Twenty-four data cables, up to 7 mm thick, leave the back of a rack patch panel and need tying down one by one, so that none slides sideways. The part that they are tied to spans two fixed arms. Depths are in mm behind the panel's front, heights from half the panel's height.

- Arms: 1.5 thick, inner faces 433 apart, ending 143 deep. Each has 3.4 holes at depths 116 and 136, height 3, for M3 screws that reach 2.5 past the inner face. A ledge runs along each arm, 2.6 inboard, with its top at height −1.
- Cables come in four groups, centred 54 and 162 either side of the middle; ties are 2.5 wide.
- Room: 90 to 160 deep.
- It is lowered in from above, comes off with a screwdriver, and must be bonded to the arms.
- 30 N spread over the cables may sag it by 3 at most.
- 30,000 a year, used in dry rooms.

Sag over the 433 mm span settles the section. A flat strip 33.5 mm wide in 1.2 mm steel would sag some 30 mm under 30 N. With a rear lip 10.8 mm high, the lip alone holds it to 1.2 mm; twisting adds to that, and is still to be tested.

The material is DC01 steel from a progressive die, nickel-plated for the bond to the arms. Four cut-outs of 95.5 × 14 mm each leave six T-shaped tabs, 15.8 mm apart. A tie sits on the neck, 3.4 mm wide and 4 mm long, and the 7.5 mm head keeps it from slipping off. The tabs' corners are rounded and their edges polished, and the burr faces down, away from the cables.

The ends are bent down against the arms. Plain 1.2 mm sheet would give an M3 screw barely more than two turns, so collars are drawn inward to make 2.4 mm of thread. The lip's lower corners are notched to pass the arms' ledges, and the bends have reliefs where they meet. The lip also has one 2.5 mm hole.

The part in CadQuery (millimetres):

```python
"""Cable tray. A shelf with 24 tie tabs, a rear lip, and end tabs that the arms are screwed to."""

import cadquery as cq

GROUPS = 4
PORTS = 6
GROUP_PITCH = 108
SPAN = 433
ARM_STEP = -2.5
TRAY_T, TRAY_R = 1.2, 0.8
TRAY_FRONT, TRAY_BACK, TRAY_TOP = -110, -143.5, 8.3
END_TAB_H, END_TAB_CORNER = 8.5, 1.5
CORNER_RELIEF, LIP_NOTCH = 0.6, (1.8, 1.7)
CUTOUT, CUTOUT_FRONT, CUTOUT_R = (95.5, 14), -123.3, 2
TIE_PITCH, TIE_NECK, TIE_HEAD, TIE_R = 15.8, (3.4, 4), (7.5, 4), 0.9
SPARE_D, SPARE_X, SPARE_Z = 2.5, 174, 2.6
SCREW_YS, SCREW_Z = (-116, -136), 3  # low on the arm, so that the collars clear the tray's bend
THREAD = 3
TRAY_COLLAR = 1.2


def row(count, pitch):
    return [(i - (count - 1) / 2) * pitch for i in range(count)]


GROUP_XS = row(GROUPS, GROUP_PITCH)


def tie_cutout():
    """The corners of one cut-out, about the middle of its front edge."""
    (w, d), (neck_w, neck_l), (head_w, head_l) = CUTOUT, TIE_NECK, TIE_HEAD
    half = [(neck_w / 2, 0), (neck_w / 2, -neck_l), (head_w / 2, -neck_l), (head_w / 2, -neck_l - head_l)]
    tab = half + [(-x, y) for x, y in reversed(half)]
    ties = [(at + x, y) for at in reversed(row(PORTS, TIE_PITCH)) for x, y in tab]
    return [(-w / 2, 0), (-w / 2, -d), (w / 2, -d), (w / 2, 0)] + ties


corner = TRAY_T + TRAY_R + CORNER_RELIEF
foot = TRAY_TOP - END_TAB_H
outside, inside = SPAN / 2, SPAN / 2 - TRAY_T
underside = TRAY_TOP - TRAY_T

cutout = (
    cq.Workplane("XY", origin=(0, CUTOUT_FRONT, TRAY_TOP))
    .polyline(tie_cutout())
    .close()
    .extrude(-TRAY_T)
    .edges("|Z and (not (<X or >X))")
    .fillet(TIE_R)
    .edges("|Z and (<X or >X)")
    .fillet(CUTOUT_R)
)

# shelf and end tabs
shelf = (
    cq.Workplane("XZ", origin=(0, TRAY_FRONT, 0))
    .polyline(
        [
            (-outside, foot),
            (-outside, TRAY_TOP),
            (outside, TRAY_TOP),
            (outside, foot),
            (inside, foot),
            (inside, underside),
            (-inside, underside),
            (-inside, foot),
        ]
    )
    .close()
    .extrude(TRAY_FRONT - TRAY_BACK - corner)
    .edges("|Y")
    .edges(">>Z[-2]")
    .fillet(TRAY_R)
    .edges("|Y and >Z")
    .fillet(TRAY_R + TRAY_T)
    .edges("|X and <Z")
    .fillet(END_TAB_CORNER)
)

# rear lip
lip = (
    cq.Workplane("YZ", origin=(corner - SPAN / 2, 0, 0))
    .polyline(
        [
            (TRAY_FRONT, TRAY_TOP),
            (TRAY_BACK, TRAY_TOP),
            (TRAY_BACK, ARM_STEP),
            (TRAY_BACK + TRAY_T, ARM_STEP),
            (TRAY_BACK + TRAY_T, underside),
            (TRAY_FRONT, underside),
        ]
    )
    .close()
    .extrude(SPAN - 2 * corner)
    .edges(cq.selectors.NearestToPointSelector((0, TRAY_BACK + TRAY_T, underside)))
    .fillet(TRAY_R)
    .edges("|X and >Z and <Y")
    .fillet(TRAY_R + TRAY_T)
)

# notches for the ledges, spare hole
notches = (
    cq.Workplane("XZ", origin=(0, TRAY_BACK, 0))
    .pushPoints([(side * (SPAN / 2 - corner), ARM_STEP) for side in (1, -1)])
    .rect(2 * LIP_NOTCH[0], 2 * LIP_NOTCH[1])
    .moveTo(SPARE_X, SPARE_Z)
    .circle(SPARE_D / 2)
    .extrude(-TRAY_T)
)

tray = shelf.union(lip).cut(notches)
for at in GROUP_XS:
    tray = tray.cut(cutout.translate((at, 0, 0)))

# tapped collars
screws = [(at, SCREW_Z) for at in SCREW_YS]
for side in (1, -1):
    collars = (
        cq.Workplane("YZ", origin=(side * SPAN / 2, 0, 0))
        .pushPoints(screws)
        .circle((THREAD + TRAY_T) / 2)
        .extrude(-side * (TRAY_T + TRAY_COLLAR))
    )
    tray = tray.union(collars)
tray = tray.cut(cq.Workplane("YZ").pushPoints(screws).circle(THREAD / 2).extrude(SPAN / 2, both=True))

result = tray
```
